A humanoid robot's thigh needs a second side that carries the right-hand knee bearing, a bush 28 mm outside and 12 mm long. Measured from the hip's roll axis (x forward, y left, z up), the bush's axis runs along y at x 0, z -375, between y -24.5 and -36.5, and takes 3.1 kN along the thigh; the thigh's frame offers a land at y -44 (x -27 to 27, z -143 to -132) and a block face at y -24.5 (x -14 to 30, z -312 to -293). Between them a drive of 110 mm diameter, centred at x 6, z -207, ends at y -43.5 (its outer 5 mm at y -40.7, with a screw's head up to y -42.7 at x 6, z -260), with plugs at x -3 (power) and x -15.5 (CAN) and a cable that must be reached and led down to the hollow knee shaft, while a cover outside y -55 needs two M3 fixing points; 4,000 a year, indoors.

One milled piece of 7075-T6, cut from its two broad faces, does the whole job but for the CAN plug, which it covers. A 5 mm plate passes behind the drive with 0.5 mm to spare, then steps inward below it to a lug 12 mm thick, as wide as the bush is long. The lug leaves 6.5 mm of metal round the 28 mm bore; the pressure on the bush's 25 mm bore is only 3,100 / (25 x 12) = 10.3 MPa.

A window of 30 x 105 mm opens the drive's rear to the power plug and the cable. The CAN plug lies behind the strip of plate beside the window, x -23 to -12: it must be plugged in before the brace goes on, and the brace must come off to reach it again. That misses the need. From z -200 to -170 the window must be widened to x -20, and the plate's outer edge must bow out to x -31 beside it, so that the strip keeps its 11 mm; the cover's M3 hole at z -165 can stay. Two holes below it take a cable tie, so the lead cannot swing against the cover. They lie over the drive's rim, where a screw's head leaves 1.3 mm behind the plate: a tie 2.5 mm wide and about 1 mm thick passes, threaded before the brace goes on.

Three M4 screws hold the top land. Two M5 screws hold the block, with their heads sunk 10 mm so that 25 mm screws reach through the thick step. Two tapped M3 holes take the cover.

The part in CadQuery (millimetres):

```python
"""Thigh brace."""

import math
import cadquery as cq

THIGH = 375  # hip roll axis to knee
CLEAR = {4: 4.5, 5: 5.5}
COUNTERBORE = {5: 10.2}
LEAD_IN = 0.5

HIP_YAW_FACE = -132
KNEE_CHEEK, KNEE_EYE, BRACE = (24.5, 36.5), 20.5, (-49, -44)
KNEE_BUSH = (25, 28, 12)
BRACE_TIE = -258
THIGH_BLOCK = (-14, 30, -312, -293)


def tangent(wheel, following):
    """The ends of a belt's straight run between wheels (u, v, radius); a negative radius is a hollow, 0 a corner."""
    (u0, v0, r0), (u1, v1, r1) = wheel, following
    t = math.atan2(v1 - v0, u1 - u0) - math.acos((r0 - r1) / math.hypot(u1 - u0, v1 - v0))
    return [(u + r * math.cos(t), v + r * math.sin(t)) for u, v, r in (wheel, following)]


x0, x1, z0, z1 = THIGH_BLOCK

# the shallow bend at (34, -250), drawn as an arc of radius 40
bend = math.atan2(34 - x1, -250 - z1)
bend_z = -250 + 40 * math.tan(bend / 2)
bend_start, bend_middle = [
    (34 - 40 + 40 * math.cos(a), bend_z - 40 * math.sin(a)) for a in (bend, bend / 2)
]

plate = (
    cq.Workplane("XZ", origin=(0, BRACE[1], 0))
    .moveTo(26, HIP_YAW_FACE)
    .lineTo(-23, HIP_YAW_FACE)
    .lineTo(-23, -250)
    .lineTo(x0, z1)
    .lineTo(x0, z0)
    .lineTo(x1, z0)
    .lineTo(x1, z1)
    .lineTo(*bend_start)
    .threePointArc(bend_middle, (34, bend_z))
    .lineTo(34, -165)
    .close()
    .extrude(BRACE[1] - BRACE[0])
)
plate = plate.edges("|Y and >Z").fillet(3)
plate = (
    plate.edges("|Y")
    .filter(lambda e: (round(e.Center().x), round(e.Center().z)) in [(-23, -250), (34, -165)])
    .fillet(40)
)

window = (
    cq.Workplane("XZ", origin=(0, BRACE[1], 0))
    .center((-12 + 18) / 2, (-246 - 141) / 2)
    .rect(18 + 12, 246 - 141)
    .extrude(BRACE[1] - BRACE[0])
    .edges("|Y")
    .fillet(8)
)

block = (
    cq.Workplane("XZ", origin=(0, -KNEE_CHEEK[1], 0))
    .center((x0 + x1) / 2, (z0 + z1) / 2)
    .rect(x1 - x0, z1 - z0)
    .extrude(-KNEE_CHEEK[1] - BRACE[1])
)

eye = (0, -THIGH, KNEE_EYE)
hollow = (x0 - 39, -330, -40)
eye_end, _ = tangent(eye, (x1, z0, 0))
_, hollow_start = tangent((x0, z0, 0), hollow)
hollow_end, eye_start = tangent(hollow, eye)

cheek = (
    cq.Workplane("XZ", origin=(0, -KNEE_CHEEK[0], 0))
    .moveTo(*eye_end)
    .lineTo(x1, z0)
    .lineTo(x1, z1)
    .lineTo(x0, z1)
    .lineTo(x0, z0)
    .lineTo(*hollow_start)
    .threePointArc((x0 - 39 + 40, -330), hollow_end)
    .lineTo(*eye_start)
    .threePointArc((0, -THIGH - KNEE_EYE), eye_end)
    .close()
    .moveTo(0, -THIGH)
    .circle(KNEE_BUSH[1] / 2)
    .extrude(KNEE_CHEEK[1] - KNEE_CHEEK[0])
    .faces(">Y")
    .edges(cq.selectors.RadiusNthSelector(0))
    .chamfer(LEAD_IN)
)

brace = plate.cut(window).union(block).union(cheek)
brace = (
    brace.faces("<Y")
    .workplane(origin=(0, 0, 0))
    .pushPoints([(x, BRACE_TIE) for x in (-2, 8)] + [(x, HIP_YAW_FACE - 4) for x in (-17, 10, 20)])
    .hole(CLEAR[4])
    .pushPoints([(x, -304) for x in (-4, 20)])
    .cboreHole(CLEAR[5], COUNTERBORE[5], 10)
    .pushPoints([(-17, -165), (18, -270)])
    .hole(3)
)

result = brace
```
